- Purpose: keeps a hand lever on the square end of a clamp shaft. The lever is taken off now and then to reset its angle.
- Lever: its hub ends in a flat 20.5 mm across, with an 11 mm square hole through the middle.
- Shaft: the square ends 0.5 mm below that flat and has an M6 thread 12 mm deep.
- Screw: countersunk M6 × 16, ISO 10642; its head should not catch the hand.
- Load: the screw's tension only. Turning force goes through the square.
- Coolant, oil and hands.
- 600 a year.

The square hole measures 15.6 mm over its corners, so a screw's cone alone would bear only on the middle of its four edges. A disc of 20 mm bridges the corners by about 2 mm and stays inside the 20.5 mm flat. Because the shaft ends 0.5 mm lower, the disc presses on the lever and not on the shaft.

Thickness follows from the screw. At 5 mm, the M6 × 16 goes 10.5 mm into the thread and stops 1.5 mm short of its end. The same 5 mm takes the full countersink, so the head lies flush, with 1.6 mm of straight 6.6 mm bore below the cone.

It is turned from free-cutting bar and blackened, with 0.5 mm chamfers on both outer edges for the hand.

CAD program (OpenSCAD, mm):

```openscad
// Lever bush.

$fn = 96;

edge = 0.5;
bush_t = 5;

function rod(r, z0, z1, edge = edge) =
    [[r - edge, z0], [r, z0 + edge], [r, z1 - edge], [r - edge, z1]];

module turned(outside, inside) {
    rotate_extrude()
        polygon(concat(outside, [for (i = [len(inside) - 1 : -1 : 0]) inside[i]]));
}

bush = rod(10, 0, bush_t);
bush_bore = [[3.3, 0], [3.3, bush_t - 3.42], [6.72, bush_t]];  // countersunk for ISO 10642 M6

turned(bush, bush_bore);
```
